This seal keeps water in front of a small piston that moves an artificial finger. It works in a plastic bore of 9.6 mm, with pressure up to 4 bar on the push stroke and suction on the return. The datum is the rod's flange, 9.4 mm across. A neck of 3 mm rises from it for 1.4 mm and carries a head of 4.4 mm, which ends 3.8 mm from the flange. The rod has a moulding seam that water must not reach. With the piston fully in, the barrel's floor is 6.0 mm from the flange, and water enters through a 2.8 mm hole in its middle. The bore is greased with silicone. Production is 240,000 a year.

Water must not reach the rod's seam, so a ring seal is out. I make a closed plunger that snaps over the head and covers it.

Pressure comes from the front, but the return stroke sucks. There are two lips, one facing each way, 0.8 mm thick and 1.6 mm long. As moulded they measure 10.2 mm, so each presses on the bore by 0.3 mm all round. The body between them is 9.0 mm and stays clear of the wall, which limits drag.

A nose, 5.6 mm across, fills the 6 mm to the floor. It would cover the inlet, and the water would then push on only 6 mm² instead of 72 mm². A slot 1.2 mm wide and deep across the nose lets the water past.

EPDM stands water and silicone grease. At 50 Shore A it is soft enough to stretch over the head. It is pressed in a rubber mould.

The model, in build123d:

```python
"""Slave seal."""

from build123d import *

SLAVE = dict(eye=7.4, outer=12, bore=9.6, start=7.8, floor=9, end=54.2, port=5.6, cap=14.2, head=4.4, neck=3)
PLUNGER_L, SEAL_LIP_L, SEAL_LIP_T, SEAL_GRIP, SEAL_WAIST, SEAL_HUB = 4.2, 1.6, 0.8, 0.3, 0.3, 1.6  # the last three from the bore's wall
NOSE_L = 1.8
NOSE_SLOT = 1.2
NECK_L = 1.4
HEAD_L = 2.4


def head_profile(size):
    """The mushroom head that holds a plunger: (distance from the flange, radius)."""
    r = size["head"] / 2
    return [(NECK_L, r), (NECK_L + 0.6, r), (NECK_L + HEAD_L, r - 1), (NECK_L + HEAD_L, 0)]


size = SLAVE

r = size["bore"] / 2
hub, waist = r - SEAL_HUB, r - SEAL_WAIST
lip = [(hub + 0.1, SEAL_LIP_L), (waist - SEAL_LIP_T, SEAL_LIP_L), (r - 0.4, 0), (r - 0.05, 0), (r + SEAL_GRIP, 0.35), (waist, SEAL_LIP_L)]
recess = [(size["neck"] / 2, 0), (size["neck"] / 2, NECK_L), *[(radius, z) for z, radius in head_profile(size)]]
with BuildPart(mode=Mode.PRIVATE) as piece:
    with BuildSketch(Plane.XZ):
        Polygon(*reversed(recess), (hub, 0), *lip, *[(radius, PLUNGER_L - z) for radius, z in reversed(lip)],
                (hub - 0.4, PLUNGER_L + NOSE_L), (0, PLUNGER_L + NOSE_L), align=None)
    revolve(axis=Axis.Z)
    if size["port"] < size["floor"]:  # a slot lets the water past the nose while that sits on the well's mouth
        with Locations((0, 0, PLUNGER_L + NOSE_L)):
            Box(NOSE_SLOT, 2 * r, 2 * NOSE_SLOT, mode=Mode.SUBTRACT)

result = piece.part
```
